- Passes a piston's push, 251 N either way, to a sliding table, and nothing else: bore and guide are not quite parallel.
- Heights are from the barrel's flat top; the centre is common to all neighbours.
- **Below:** the piston's flat head, 26 mm along the travel and 24 mm across, from 0.5 to 3.0 high.
- **Above:** a round recess under the table, 40 mm across, from 1.0 up to its roof at 8.3.
- **Between them:** a steel band, 10 × 0.15 mm, lies flush in the barrel's top and must pass over the head, with bends of no less than 100 mm radius. The table leaves it a channel 11 mm wide, with its roof at 6.0 over a round-ended length of 56 mm, and at 3.5 beyond.
- 5 to 60 °C, dry, millions of small movements.
- 200 a year.

It rubs on anodised aluminium and on a steel band without oil, so it is acetal, milled in two set-ups.

Two round ends of 39.8 mm diameter sit in the recess and let it turn. Across its underside runs a groove 26.1 mm wide, in which the head can slide sideways. The top ends at 7.5, so it can rise 0.8 mm. That frees height, sideways offset and turning, but not the travel.

The groove's walls touch the head over 24 × 2.3 mm: 251 / 55 = 4.6 MPa.

Heat decides the play. From 20 to 60 °C the acetal grows about 0.17 mm and the recess 0.04 mm, so 0.06 mm of the 0.2 mm remains.

A channel 11 mm wide, curved to 100 mm radius, carries the band over the top. It leaves 1.2 to 1.5 mm of acetal above the head, which bears no thrust.

CAD program (build123d, mm):

```python
"""Coupler. x runs along the travel; the barrel's flat top is at z = 46."""

from collections import namedtuple
from build123d import *

DECK_Z = 46
AXIS_Z = 32
Bow = namedtuple("Bow", "near far radius lift")  # its corners from the carriage's middle, their radius, and how far it leaves the band's level
OUTER_T = 0.15
OUTER_BOW = Bow(16, 38, 100, 4.8)
OUTER_Z = DECK_Z - OUTER_T  # the band's underside
BAND_PLAY = 0.1  # under the band on its ramp
HEAD_L = 26
HEAD_Z = (14.5, 17)
LAND_Z = 56.5
CHANNEL_W = 11
RECESS_LEAD = 0.5
COUPLER_D, COUPLER_W, COUPLER_Z, COUPLER_PLAY = 39.8, 26, (46.7, 53.5), 0.1  # still floats at 60 C
DOWN = (Align.CENTER, Align.CENTER, Align.MAX)


def bow(start, end, middle, level, b):
    """Corners of a band's line, which leaves its level round the carriage."""
    return [(start, level), (middle - b.far, level), (middle - b.near, level + b.lift),
            (middle + b.near, level + b.lift), (middle + b.far, level), (end, level)]


def coupler_ramp():
    """The line that the band slides on."""
    return bow(0, 0, 0, OUTER_Z - BAND_PLAY, OUTER_BOW)[1:-1]


def coupler_outline():
    with BuildSketch() as outline:
        Circle(COUPLER_D / 2)
        Rectangle(2 * COUPLER_D, COUPLER_W, mode=Mode.INTERSECT)
    return outline.sketch


with BuildPart() as coupler:
    extrude(Plane.XY.offset(COUPLER_Z[0]) * coupler_outline(), COUPLER_Z[1] - COUPLER_Z[0])
    chamfer(coupler.edges().group_by(Axis.Z)[-1], RECESS_LEAD)
    with Locations((0, 0, AXIS_Z + HEAD_Z[1])):  # the piston's head floats sideways in this groove
        Box(HEAD_L + COUPLER_PLAY, 2 * COUPLER_W, 10, align=DOWN, mode=Mode.SUBTRACT)
    ramp = coupler_ramp()
    with BuildSketch(Plane.XZ):
        with BuildLine():
            FilletPolyline(*ramp, radius=OUTER_BOW.radius)
            Polyline(ramp[-1], (OUTER_BOW.far, LAND_Z), (-OUTER_BOW.far, LAND_Z), ramp[0])
        make_face()
    extrude(amount=CHANNEL_W / 2, both=True, mode=Mode.SUBTRACT)

result = coupler.part
```
